Under a home battery's base, a plastic cup covers live copper. This gasket keeps spray out between the cup's flange and a flat painted steel plate.

Requirements, measured from the middle of the cup:
- Cup hollow: 73.6 x 163.6 mm, corner radius 6.8. Flange outside: 92 x 206 mm.
- Two fixings on the long axis at ±94 mm. Collars of 8 mm diameter there hold the gap at 2.5 mm.
- Between the fixings the flange may lift by a further 0.35 mm. The seal must stay squeezed by at least 25% there, and by no more than 40% at the collars.
- Keep the closing force below 200 N, since the cup is thin.
- IP55, -5 to +45 °C; the cup may be removed for service.
- 50,000 a year.

Two fixings far apart mean an uneven gap: 2.5 mm at the ends and up to 2.85 mm along the sides. Thickness answers that. Closed-cell foam 4 mm thick is squeezed by 37.5% at the collars and by 29% at the widest gap. A 2 mm sheet over a 1.25 mm gap would start at the same 37.5% but drop to 20% with the same lift.

The frame is only 4.2 mm wide, to spare the cup. Its area is about 2,030 mm², so foam that needs 50 kPa at 25% asks for some 100 N at that squeeze, and somewhat more here. The opening is 76 x 166 mm with 8 mm corners, which sets the foam 1.2 mm back from the cup's hollow. Outside it measures 84.4 x 174.4 mm and passes inside both collars, so the fixing holes need no seal.

It is die-cut in one piece, without joints, from adhesive-backed sheet.

CAD program (CadQuery, mm):

```python
"""Bridge gasket."""

import cadquery as cq

FRAME_GASKET_T = 4
FRAME_GASKET_W = 4.2
CUP_W = 78
CUP_L = 168

w = CUP_W - 2
h = CUP_L - 2
r = 8
width = FRAME_GASKET_W
thickness = FRAME_GASKET_T

opening = cq.Workplane("XY").rect(w, h).extrude(thickness).edges("|Z").fillet(r)

result = (
    cq.Workplane("XY")
    .rect(w + 2 * width, h + 2 * width)
    .extrude(thickness)
    .edges("|Z")
    .fillet(r + width)
    .cut(opening)
)
```
